A robot's base joint turns round a fixed vertical passage for its cables. The passage must keep gear oil away from the leads. Heights are from the underside of the gear room's floor.

- Floor: bore 70 H7 from 0 to 19 mm, with a machined face on top. The joint must be oil-tight and permanent.
- A gear sleeve of 80 mm bore turns round the passage from 26 mm up.
- A 70 × 85 × 8 lip seal in the turning column sits at 215 to 223 mm, with its lip at 217. It is lowered over the top and rubs at up to 0.1 m/s.
- The turning column's cable seal begins at 226 mm.
- A plastic bell mouth snaps in from below, 20 mm deep. It is 60.9 mm across, with a 61.8 mm barb from 14 to 20 mm.
- Leads need 54 mm clear.
- 300 a year.

The passage has to be a press fit, a seal land and a smooth cable way at once, so I turn it from seamless C45 tube, 225 mm long. That stops 1 mm below the column's cable seal. The 60 mm bore clears the leads and leaves a 5 mm wall.

The foot is 70.08 mm, 0.08 tight in its bore, and goes in with sealant. A 76 mm collar lands on the floor's face and sets the height. It ends at 23 mm, below the turning sleeve.

The top 20 mm is induction-hardened and ground for the lip. A taper 2 mm deep and 4 mm long leads the seal on. It leaves a 66 mm edge at the top, which is what a seal for a 70 mm shaft wants. A taper only 1 mm deep would leave 68 mm, and the lip could catch and be cut as the column comes down. The taper starts at 221 mm, still above the lip.

Inside the foot, a 61 mm seat takes the bell mouth. A 62.2 mm groove from 13.9 to 20 mm catches its barb, so it stays in even when cold shrinks the plastic.

CAD program (FreeCAD, mm):

```python
"""Cable tube."""

import FreeCAD as App
import Part
from FreeCAD import Vector

TIGHT = 0.02  # a quarter of the foot's press fit in the floor's bore
FLOOR_BOTTOM = 178
TUBE_SEAT_TOP = 197
TUBE_D, TUBE_BORE, TUBE_TOP = 70, 60, 403  # cable tube through axis 1
GUIDE_SEAT = (61, 20)
GUIDE_BARB, GUIDE_BARB_Z, GUIDE_PLAY = 0.4, 14, 0.1  # it snaps into a groove of the tube, and so stays in when the cold shrinks it


def revolved(profile):
    """A profile of (radius, level) turned about the z axis."""
    points = [Vector(r, 0, z) for r, z in profile]
    face = Part.Face(Part.makePolygon(points + points[:1]))
    return face.revolve(Vector(0, 0, 0), Vector(0, 0, 1), 360)


TUBE_LENGTH = TUBE_TOP - FLOOR_BOTTOM
TUBE_MOUTH = 1.5
TUBE_FOOT_D = TUBE_D + 4 * TIGHT
TUBE_SEAT = TUBE_SEAT_TOP - FLOOR_BOTTOM
TUBE_OUTSIDE = [(TUBE_FOOT_D / 2 - 1, 0), (TUBE_FOOT_D / 2, 1), (TUBE_FOOT_D / 2, TUBE_SEAT),
                (TUBE_D / 2 + 3, TUBE_SEAT), (TUBE_D / 2 + 3, TUBE_SEAT + 4), (TUBE_D / 2, TUBE_SEAT + 4),
                (TUBE_D / 2, TUBE_LENGTH - 4), (TUBE_D / 2 - 2, TUBE_LENGTH)]  # the taper leads the lip seal on
TUBE_INSIDE = [(GUIDE_SEAT[0] / 2 + 0.5, 0), (GUIDE_SEAT[0] / 2, 0.5), (GUIDE_SEAT[0] / 2, GUIDE_SEAT[1] + 1), (TUBE_BORE / 2, GUIDE_SEAT[1] + 1),
               (TUBE_BORE / 2, TUBE_LENGTH - TUBE_MOUTH), (TUBE_BORE / 2 + TUBE_MOUTH, TUBE_LENGTH)]
BARB_R = GUIDE_SEAT[0] / 2 + GUIDE_BARB
GROOVE_BOTTOM = GUIDE_BARB_Z - GUIDE_PLAY


def make_cable_tube():
    tube = revolved(TUBE_OUTSIDE + TUBE_INSIDE[::-1])
    groove = Part.makeCylinder(BARB_R + 2 * GUIDE_PLAY, GUIDE_SEAT[1] - GROOVE_BOTTOM, Vector(0, 0, GROOVE_BOTTOM))
    return tube.cut(groove)


result = make_cable_tube()
Part.show(result)
```
